Design the end piece by which a 116.5 kg servo motor hangs on its machine. It also carries the front bearing. Positions run rearward from the mounting face.

The machine has a 250 mm pilot bore that takes 5 mm, and four M16 bolts on a 300 mm circle, on the diagonals, in 18.5 mm holes. The motor housing starts at 22.9 mm: bore 240, O-ring 248 x 2.5, eight M10 x 30 screws at radius 141, 15° either side of the diagonals, with about 20 mm in its threads. Nothing may stand proud of the mounting face outside the pilot.

A steel bearing sleeve, 126.975 to 127 mm across, enters from the rear between 13 and 42 mm. Its 148 mm flange rests at 42 mm under six M5 screws on 138 mm, which reach to 28 mm. A 72 x 8 mm shaft seal sits at 1.5 mm. A circlip for a 55 mm shaft, 70.2 mm across when spread over it, must pass from the front.

The bearing puts in 4.4 kN radially; peak torque is 260 N m. 400 a year.

At 400 a year a sand casting in A356 suits this shape. It is milled from both sides wherever something fits.

The plate is 266.9 mm square and 22.9 mm thick, with 44 mm corners that leave 11 mm of metal beyond each machine bolt's hole. Four pockets, 25 mm deep from the pilot's face, lighten it. They leave a 10 mm web, a ring under the pilot, and 22 mm ribs running out towards the bolts. Their walls have 2 degrees of draft and their floors 3 mm fillets.

The housing screws go in from the front, so their heads lie in open-sided notches 13.5 mm deep, 3.5 mm below the mounting face. A 239.9 mm spigot enters the housing, with the O-ring's groove outside it.

The sleeve's seat is 127 to 127.04 mm, which centres the bearing in the pilot. A 70.5 mm throat behind the seal passes the circlip. The pilot is milled to 249.966–250.016 mm.

The part in FreeCAD (millimetres):

```python
"""Front shield."""

import math

import FreeCAD as App
import Part
from FreeCAD import Vector

SQUARE = 266.9
HALF = SQUARE / 2
FLANGE_T = 22.9
FLANGE_R = 44
BOLT_CIRCLE, BOLT_HOLE = 300, 18.5
PILOT_D, PILOT_H = 250, 5
BREAK = 0.5  # lead-in on bores and spigots
PITCH = {3: 0.5, 5: 0.8, 6: 1.0, 8: 1.25, 10: 1.5, 16: 2.0}
CORE = {3: 2.5, 5: 4.2, 6: 5.0, 8: 6.8, 10: 8.5, 16: 14.0}
CLEAR = {3: 3.4, 5: 5.5, 6: 6.6, 8: 9.0, 10: 11.0}
DRILL_POINT = 140
SPIGOT_D = 239.9
SHIELD_SCREW_R = 141
SHIELD_SCREW_ANGLE = 30
SHIELD_SCREWS = [(SHIELD_SCREW_R * math.cos(a), SHIELD_SCREW_R * math.sin(a)) for a in (math.radians(90 * k + 45 + s * (45 - SHIELD_SCREW_ANGLE)) for k in range(4) for s in (-1, 1))]
SHIELD_RING_R = 125.25
SHIELD_GROOVE_W = 3.4
SHIELD_GROOVE_H = 1.9
POCKET_IN, POCKET_OUT, POCKET_FLOOR, POCKET_R, WEB_RIB = 74, 115, 20, 4, 22
CAST_DRAFT, CAST_FILLET = 2, 3
NOTCH_R, NOTCH_DEPTH = 10, 13.5
FRONT_WEB_END, FRONT_HUB_R, FRONT_HUB_END = 30, 74, 42
LIP_SEAL, SEAL_AT = (52, 72, 8), 1.5  # ISO 6194 lip seal, sunk so that a spacer on the shaft's shoulder runs clear
SEAL_END = SEAL_AT + LIP_SEAL[2]
THROAT_D = 70.5
THROAT_END = 12
FRONT_SLEEVE_SEAT = 127
RETAINER_PCD, RETAINER_SCREWS, RETAINER_THREAD = 138, 6, 16
Z_AXIS = Vector(0, 0, 1)


def polar(r, degrees):
    return r * math.cos(math.radians(degrees)), r * math.sin(math.radians(degrees))


def circle_of(pcd, count, first=0):
    return [polar(pcd / 2, first + 360 * k / count) for k in range(count)]


def chamfered(points):
    """The corners of an outline; a third number breaks that corner."""
    out = []
    for before, (r, z, *size), after in zip(points[-1:] + points, points, points[1:] + points):
        for other in (before, after) if size else ():
            share = size[0] / math.dist((r, z), other[:2])
            out.append((r + (other[0] - r) * share, z + (other[1] - z) * share))
        out += [] if size else [(r, z)]
    return out


def half_section(points):
    """A face to revolve about z, from (radius, z) corners."""
    corners = [Vector(r, 0, z) for r, z in chamfered(points)]
    return Part.Face(Part.makePolygon(corners + corners[:1]))


def turned(points):
    return half_section(points).revolve(Vector(0, 0, 0), Z_AXIS, 360)


def ring(inside, outside, z0, z1):
    return [(d / 2, z) for d, z in ((inside, z0), (outside, z0), (outside, z1), (inside, z1))]


def all_round(shape):
    return [shape.rotated(Vector(0, 0, 0), Z_AXIS, 90 * k) for k in range(4)]


def through_hole(d, x, y):
    return Part.makeCylinder(d / 2, PILOT_H + FRONT_HUB_END, Vector(x, y, -PILOT_H))


def drill_depth(d, thread):
    return thread + 2.5 * PITCH[d]


def tapped_hole(d, thread):
    """A blind tapped hole from z = 0 down, with its countersink and the tap drill's point."""
    r, depth = CORE[d] / 2, drill_depth(d, thread)
    point = r / math.tan(math.radians(DRILL_POINT / 2))
    return turned([(0, 0), (d * 0.55, 0), (d / 2, -d * 0.05), (d / 2, -thread), (r, -thread), (r, -depth), (0, -depth - point)])


def shield_groove(z, way):
    return ring(2 * SHIELD_RING_R - SHIELD_GROOVE_W, 2 * SHIELD_RING_R + SHIELD_GROOVE_W, z, z + way * SHIELD_GROOVE_H)


def pocket_outline(depth):
    """The pocket on +x between the hub, the pilot ring and the diagonal ribs, so deep under the pilot's face."""
    lean = depth * math.tan(math.radians(CAST_DRAFT))
    z = depth - PILOT_H
    r = POCKET_R + 1 - lean
    rib = WEB_RIB / 2 + lean
    outside, inside = POCKET_OUT - lean, POCKET_IN + lean

    def beside_rib(along, off):
        return Vector((along + off) * math.sqrt(0.5), (along - off) * math.sqrt(0.5), z)

    def corner(radius, reach):
        """The rounded corner from the rib to the arc of this radius; reach is its centre's distance from the axis."""
        along = math.sqrt(reach**2 - (rib + r) ** 2)
        centre = beside_rib(along, rib + r)
        on_rib = beside_rib(along, rib)
        on_arc = Vector(centre.x * radius / reach, centre.y * radius / reach, z)
        middle = centre + (on_rib + on_arc - centre * 2).normalize() * r
        return [on_rib, middle, on_arc]

    outer, inner = corner(outside, outside - r), corner(inside, inside + r)
    low_outer, low_inner = ([Vector(p.x, -p.y, p.z) for p in points] for points in (outer, inner))
    curves = [
        Part.Arc(*outer[::-1]),
        Part.LineSegment(outer[0], inner[0]),
        Part.Arc(*inner),
        Part.Arc(inner[2], Vector(inside, 0, z), low_inner[2]),
        Part.Arc(*low_inner[::-1]),
        Part.LineSegment(low_inner[0], low_outer[0]),
        Part.Arc(*low_outer),
        Part.Arc(low_outer[2], Vector(outside, 0, z), outer[2]),
    ]
    return Part.Wire([c.toShape() for c in curves])


def cast_pocket():
    """One of them, with its draft and the fillet at its floor."""
    pocket = Part.makeLoft([pocket_outline(z + PILOT_H) for z in (-PILOT_H, POCKET_FLOOR)], True, True)
    return pocket.makeFillet(CAST_FILLET, [e for e in pocket.Edges if e.CenterOfMass.z > POCKET_FLOOR - 0.01])


def notches():
    """The notches for the shield screws, on both sides of each ear."""
    x, y = SHIELD_SCREWS[0]
    side = SHIELD_SCREW_R - NOTCH_R
    cos, sin = math.cos(math.radians(SHIELD_SCREW_ANGLE)), math.sin(math.radians(SHIELD_SCREW_ANGLE))
    out = HALF + 15
    start, end = Vector(side * cos, side * sin, 0), Vector(x, y + NOTCH_R, 0)
    dx, dy = polar(NOTCH_R, 120 + SHIELD_SCREW_ANGLE)
    lines = Part.makePolygon([end, Vector(out, y + NOTCH_R, 0), Vector(out, (side - out * cos) / sin, 0), start])
    arc = Part.Arc(start, Vector(x + dx, y + dy, 0), end).toShape()
    notch = Part.Face(Part.Wire(lines.Edges + [arc])).extrude(Vector(0, 0, NOTCH_DEPTH))
    return all_round(notch) + all_round(notch.mirror(Vector(0, 0, 0), Vector(0, 1, 0)))


FRONT_BORES = [(0, -PILOT_H), (LIP_SEAL[1] / 2 + BREAK, -PILOT_H), (LIP_SEAL[1] / 2, BREAK - PILOT_H), (LIP_SEAL[1] / 2, SEAL_END), (THROAT_D / 2, SEAL_END), (THROAT_D / 2, THROAT_END), (FRONT_SLEEVE_SEAT / 2, THROAT_END), (FRONT_SLEEVE_SEAT / 2, FRONT_HUB_END - BREAK), (FRONT_SLEEVE_SEAT / 2 + BREAK, FRONT_HUB_END), (0, FRONT_HUB_END)]
RETAINER_HOLES = circle_of(RETAINER_PCD, RETAINER_SCREWS)


def drafted(r, height):
    return r + height * math.tan(math.radians(CAST_DRAFT))


def circular_edge(part, r, z):
    return [e for e in part.Edges if isinstance(e.Curve, Part.Circle) and abs(e.Curve.Radius - r) < 0.01 and abs(e.Curve.Center.z - z) < 0.01]


hub_root = drafted(FRONT_HUB_R, FRONT_HUB_END - FRONT_WEB_END)
flange = Part.makeBox(SQUARE, SQUARE, FLANGE_T, Vector(-HALF, -HALF, 0))
flange = flange.makeFillet(FLANGE_R, [e for e in flange.Edges if abs(e.Length - FLANGE_T) < 0.01])
flange = flange.cut(notches())
pilot = turned([(0, -PILOT_H), (PILOT_D / 2, -PILOT_H, BREAK), (PILOT_D / 2, 0), (0, 0)])
hub = turned([(0, FLANGE_T), (SPIGOT_D / 2, FLANGE_T), (SPIGOT_D / 2, FRONT_WEB_END, BREAK), (hub_root, FRONT_WEB_END), (FRONT_HUB_R, FRONT_HUB_END), (0, FRONT_HUB_END)])
shield = flange.fuse([pilot, hub]).removeSplitter()
shield = shield.makeFillet(CAST_FILLET, circular_edge(shield, hub_root, FRONT_WEB_END))
shield = shield.cut(all_round(cast_pocket()))
shield = shield.cut(turned(FRONT_BORES))
shield = shield.cut(turned(shield_groove(FLANGE_T, -1)))
shield = shield.cut([through_hole(BOLT_HOLE, x, y) for x, y in circle_of(BOLT_CIRCLE, 4, 45)])
shield = shield.cut([through_hole(CLEAR[10], x, y) for x, y in SHIELD_SCREWS])
retainer_hole = tapped_hole(5, RETAINER_THREAD)
shield = shield.cut([retainer_hole.translated(Vector(x, y, FRONT_HUB_END)) for x, y in RETAINER_HOLES])

result = shield
Part.show(result)
```
